Design the insulating case of a thyristor module for 400 V mains, 200,000 a year, within 93 x 21.5 mm.

Datum: baseplate's underside, centre; x towards the tabs.
- Baseplate: 2.5 mm thick, 67 x 18.8 mm, with 15 mm wide tongues to 92.5 mm. It alone touches the heat sink.
- Ceramic: 65.4 x 17.4 mm, top at z 3.18, edge sealed with silicone.
- Bushes at x ±40: shank 9.02 x 2.7 mm, head 10.4 mm. They hold the case down.
- Upright straps, 10 x 1 mm: (-25, -7.2), (-5, -7.2), (15, 7.2).
- Tabs, 2.8 x 0.8 mm: x 29.75, y ±2.5 and ±6.9, tips at z 28.
- Gel to z 13, epoxy above. The epoxy passes 80 N per strap and 45 N per tab to the case.
- Cover: seats at z 24; four hooks at x -15 and 5, barbs at z 15.4.

Each twin plug has a 1 mm V rib beside its outer contact, facing the straps. Reversed plugs must not fit.

This case insulates, locates seven blades and anchors them. It is moulded in flame-retardant PBT with 30% glass, with 0.5° draft and no slides.

- **Base:** the skirt starts at z 0.2, so only the baseplate meets the sink. A groove for the silicone has its roof 0.5 mm above the ceramic.
- **Bosses:** 2.5 mm thick under the bush heads. The 2.7 mm shanks reach the baseplate first, so screw force does not creep the plastic.
- **Cups and wells:** each strap has a cup and each pair of tabs a well. Their 2 mm floors dip 0.6 mm into the gel, which closes the slots before the epoxy is poured. The slots widen downward, which guides the blades in and locks the epoxy against a pull.
- **Plug keying:** V notches admit the ribs of correct plugs. A 6.4 mm wide guard should stop a reversed one, to be tested with real plugs. It and the 1.1 mm wall between the pairs brace each other.
- **Cover:** pairs of ribs end at z 15.6, just above the barbs.

CAD program (FreeCAD, mm):

```python
"""Housing."""

import FreeCAD as App
import Part
from FreeCAD import Vector
from math import radians, sqrt, tan

MOUNTS = [(-40, 0), (40, 0)]  # the centres of the standard outline TO-240AA, which leave each bush about 1 short of the end
TERMINAL_X = (-25, -5, 15)
PLATE_L, TONGUE_W = 92.5, 15
PLATE_T = 2.5
PLATE_W = 18.8
PLATE_MID_L = 67
BOSS_W, BOSS_Z, BOSS_HOLE = 11.6, 5, 9  # the housing's seat under the head
DRAFT, PLAY = 0.5, 0.2
SLOPE = tan(radians(DRAFT))
LENGTH, WIDTH, BODY_L = 92, 21, 69.2
RIM_Z, RIM_T = 24, 0.9
GUARD_W, GUARD_TOP, DIVIDER_T, DIVIDER_X, KEY_DEPTH = 6.4, 29, 1.1, 25, 1
CHEEK_T, CHEEK_LOW, CHEEK_HIGH, BAY_R = 2.8, 10.7, 20.5, 2.5
FLOOR_Z = 3.4
CORNER_R, EDGE_R = 0.4, 0.25
SKIRT_Z = 0.2  # the baseplate stands proud of the skirt
ROOM_L, ROOM_W = 64.8, 16.8
SEAL_Z = 3.7  # roof of the groove for the silicone bead, clear above the ceramic's edge
CATCH_Y, CATCH_Z, CATCH_PITCH, RIB_T = 7.6, 15.6, 3, 1
CUP_L, CUP_W, UNDER_CUP, CUP_Z = 12, 3.4, 12.4, 14.4  # a cup round each strap; the tab wells have the same floor
SLOT_PLAY, FUNNEL = 0.25, 0.7  # the slots in these floors locate the blades
LEAN = (RIM_Z - SKIRT_Z) * SLOPE
RIM_X, RIM_Y = BODY_L / 2 - LEAN, WIDTH / 2 - LEAN
COVER_TOP, COVER_END = 28.5, 26.2
GROOVE_X = [(a + b) / 2 for a, b in zip(TERMINAL_X, TERMINAL_X[1:])]
END_WALL = 2
WEB = 1.2
LIP_H = 2
CROSS_X = COVER_END - END_WALL
LEDGE_Z = RIM_Z - LIP_H - PLAY
LIP_X, LIP_Y = RIM_X - RIM_T - PLAY, RIM_Y - RIM_T - PLAY
CERAMIC_T = 0.38
FOIL_T = 0.3
CERAMIC_Z = PLATE_T + FOIL_T
FOIL_Z = CERAMIC_Z + CERAMIC_T
DECK_Z = 20
STRAP_W = 10
STRAP_T = 1
STRAP_Y = 7.2
TAB_W = 2.8
TAB_T = 0.8
TAB_X = (COVER_END + LIP_X) / 2  # centred in the well, so that the guard stops the key of a reversed plug
GATE_TAB_Y, CATHODE_TAB_Y = 6.9, 2.5
UP = Vector(0, 0, 1)
OUTER_TERMINALS = [App.Placement(Vector(TERMINAL_X[0], 0, 0), App.Rotation(UP, 0)),
                   App.Placement(Vector(TERMINAL_X[2], 0, 0), App.Rotation(UP, 180))]
MIDDLE_TERMINAL = App.Placement(Vector(TERMINAL_X[1], 0, 0), App.Rotation(UP, 0))
CUPS = [OUTER_TERMINALS[0], MIDDLE_TERMINAL, OUTER_TERMINALS[1]]
TAB_WELLS = [App.Placement(Vector(TAB_X, 0, 0), App.Rotation(UP, turn)) for turn in (0, 180)]


def patch(x0, x1, y0, y1, z=0):
    """A level rectangle, by its edges."""
    return [Vector(x0, y0, z), Vector(x1, y0, z), Vector(x1, y1, z), Vector(x0, y1, z)]


def polygon(points):
    """A closed wire through the points."""
    return Part.makePolygon(points + points[:1])


def ring(arcs):
    """A closed wire of arcs and the straight lines between them."""
    edges = []
    for arc, after in zip(arcs, arcs[1:] + arcs[:1]):
        edges += [arc, Part.makeLine(arc.Vertexes[-1].Point, after.Vertexes[0].Point)]
    return Part.Wire(edges)


def rounded_patch(x0, x1, y0, y1, z, radius):
    """A level rectangle with rounded corners."""
    centres = patch(x0 + radius, x1 - radius, y0 + radius, y1 - radius, z)
    return ring([Part.makeCircle(radius, centre, UP, start, start + 90)
                 for centre, start in zip(centres, (180, 270, 0, 90))])


def frustum(near, far):
    """A solid with flat sides between two level outlines."""
    sides = [[near[i - 1], near[i], far[i], far[i - 1]] for i in range(len(near))]
    faces = [Part.Face(polygon(points)) for points in [near, far] + sides]
    return Part.makeSolid(Part.makeShell(faces))


def block(x0, x1, y0, y1, z, height, radius=0, slope=SLOPE):
    """A block up from z, or down if the height is negative, narrowing by the draft."""
    inset = abs(height) * slope
    far = (x0 + inset, x1 - inset, y0 + inset, y1 - inset, z + height)
    if radius:
        return Part.makeLoft([rounded_patch(x0, x1, y0, y1, z, radius), rounded_patch(*far, radius - inset)], True, True)
    return frustum(patch(x0, x1, y0, y1, z), patch(*far))


def funnel(y, length, width, bottom, top, outward=FUNNEL):
    """A blade's slot, which widens downward; less so outward, where a wall already guides the blade."""
    x, near, far = length / 2, y - width / 2, y + width / 2
    wide = patch(-x - FUNNEL, x + FUNNEL, near - outward, far + FUNNEL, bottom)
    return Part.makeLoft([polygon(wide), polygon(patch(-x, x, near, far, top))], True, True)


def key_notches():
    """The V notches that key the plugs."""
    half = KEY_DEPTH * sqrt(2)
    notch = block(-half, half, -half, half, COVER_TOP, DECK_Z - COVER_TOP)
    notch.rotate(Vector(0, 0, 0), UP, 45)
    return [notch.translated(Vector(COVER_END + KEY_DEPTH, side * GATE_TAB_Y, 0)) for side in (-1, 1)]


def both_sides(half):
    """An outline from its half at +y."""
    return half + [(x, -y) for x, y in reversed(half)]


def plate_outline(play, z):
    """The baseplate's outline, with play all round."""
    neck = PLATE_MID_L / 2 + (PLATE_W - TONGUE_W) / 2
    mitre = play * tan(radians(22.5))  # the neck slopes at 45 degrees
    quarter = [
        (PLATE_L / 2 + play, TONGUE_W / 2 + play),
        (neck + mitre, TONGUE_W / 2 + play),
        (PLATE_MID_L / 2 + mitre, PLATE_W / 2 + play),
    ]
    return [Vector(x, y, z) for x, y in both_sides(quarter + [(-x, y) for x, y in reversed(quarter)])]


def boss_outline(radius, z):
    """An outline round both bushes, straight through the body."""
    (left, _), (right, _) = MOUNTS
    return ring([Part.makeCircle(radius, Vector(right, 0, z), UP, -90, 90),
                 Part.makeCircle(radius, Vector(left, 0, z), UP, 90, 270)])


def circuit_room(top):
    return block(-ROOM_L / 2, ROOM_L / 2, -ROOM_W / 2, ROOM_W / 2, FOIL_Z, top - FOIL_Z, CORNER_R)


def seal_groove():
    x, y = PLATE_MID_L / 2, PLATE_W / 2 + PLAY
    return block(-x, x, -y, y, 0, SEAL_Z)


def strap_cup():
    """The room in a strap's cup, with the slot in its floor."""
    cup = block(-CUP_L / 2, CUP_L / 2, -STRAP_Y - CUP_W / 2, -STRAP_Y + CUP_W / 2, LEDGE_Z, CUP_Z - LEDGE_Z, CORNER_R)
    slot = funnel(-STRAP_Y, STRAP_W + 2 * SLOT_PLAY, STRAP_T + 2 * SLOT_PLAY, UNDER_CUP, CUP_Z, FUNNEL / 2)
    return cup.fuse(slot)


def tab_well():
    """The room in the near plug's well, with the two slots in its floor."""
    well = block(COVER_END - TAB_X, LIP_X - TAB_X, RIM_T - RIM_Y, -DIVIDER_T / 2, RIM_Z, CUP_Z - RIM_Z, EDGE_R)
    slots = [funnel(-y, TAB_W + 2 * SLOT_PLAY, TAB_T + 2 * SLOT_PLAY, UNDER_CUP, CUP_Z)
             for y in (GATE_TAB_Y, CATHODE_TAB_Y)]
    return well.multiFuse(slots)


# Sloping cheeks round a bay for each mounting screw
housing = block(-LENGTH / 2, LENGTH / 2, -WIDTH / 2, WIDTH / 2, SKIRT_Z, RIM_Z - SKIRT_Z, CORNER_R)
knee, foot = (RIM_X + (RIM_Z - z) * SLOPE for z in (CHEEK_HIGH, FLOOR_Z))
profile = [(RIM_X, RIM_Z), (knee, CHEEK_HIGH), (LENGTH / 2, CHEEK_LOW), (LENGTH / 2, RIM_Z)]
above = Part.Face(polygon([Vector(x, -WIDTH, z) for x, z in profile])).extrude(Vector(0, 2 * WIDTH, 0))
bay_y = WIDTH / 2 - CHEEK_T
bay = above.fuse(block(foot, foot + WIDTH, -bay_y, bay_y, FLOOR_Z, RIM_Z - FLOOR_Z, BAY_R, -SLOPE))
housing = housing.cut([bay, bay.mirror(Vector(0, 0, 0), Vector(1, 0, 0))])

# A boss for each bush
boss_h = BOSS_Z - FLOOR_Z
bosses = Part.makeLoft(
    [boss_outline(BOSS_W / 2, FLOOR_Z), boss_outline(BOSS_W / 2 - boss_h * SLOPE, BOSS_Z)], True, True)
housing = housing.fuse(bosses).removeSplitter()
housing = housing.cut([Part.makeCylinder(BOSS_HOLE / 2, RIM_Z, Vector(x, y, 0)) for x, y in MOUNTS])

# Seat of the baseplate, groove for the seal, room for the circuit, rebate for the cover
seat = frustum(plate_outline(PLAY, 0), plate_outline(PLAY - PLATE_T * SLOPE, PLATE_T))
rebate = block(RIM_T - RIM_X, CROSS_X, RIM_T - RIM_Y, RIM_Y - RIM_T, RIM_Z, LEDGE_Z - RIM_Z, CORNER_R)
for room in (seat, seal_groove(), circuit_room(LEDGE_Z), rebate):
    housing = housing.cut(room)
housing = housing.removeSplitter()

# Cups and wells hang into the gel, so that each strap and each pair of tabs has unbroken walls of its own
cup_x, cup_y = CUP_L / 2 + RIB_T, CUP_W / 2 + RIB_T
hanging = [
    block(x0, x1, y - cup_y, y + cup_y, LEDGE_Z, UNDER_CUP - LEDGE_Z, RIB_T)
    for x0, x1, y in (
        (-LIP_X - RIM_T, TERMINAL_X[0] + cup_x, -STRAP_Y),  # runs into the end wall
        (TERMINAL_X[1] - cup_x, TERMINAL_X[1] + cup_x, -STRAP_Y),
        (TERMINAL_X[2] - cup_x, TERMINAL_X[2] + cup_x, STRAP_Y),
    )
]
hanging.append(block(CROSS_X - PLAY, LIP_X, -LIP_Y, LIP_Y, LEDGE_Z, UNDER_CUP - LEDGE_Z))
housing = housing.multiFuse(hanging).removeSplitter()
rooms = [strap_cup().transformed(place.toMatrix()) for place in CUPS]
rooms += [tab_well().transformed(place.toMatrix()) for place in TAB_WELLS]
for room in rooms + key_notches():
    housing = housing.cut(room)

# The wall between the plugs and the guard toward the mounting screw brace each other as a T
divider = block(DIVIDER_X, LIP_X + RIM_T, -DIVIDER_T / 2, DIVIDER_T / 2, RIM_Z, GUARD_TOP - RIM_Z)
guard = block(LIP_X, RIM_X, -GUARD_W / 2, GUARD_W / 2, RIM_Z, GUARD_TOP - RIM_Z)
housing = housing.fuse(divider.fuse(guard).removeSplitter())

# A pair of ribs catches each of the cover's hooks
ribs = []
for groove_x in GROOVE_X:
    for x in (groove_x - CATCH_PITCH / 2, groove_x + CATCH_PITCH / 2):
        for y in (-CATCH_Y - WEB, CATCH_Y):
            ribs.append(block(x - RIB_T / 2, x + RIB_T / 2, y, y + WEB, LEDGE_Z, CATCH_Z - LEDGE_Z))
housing = housing.multiFuse(ribs).removeSplitter()

result = housing
Part.show(result)
```
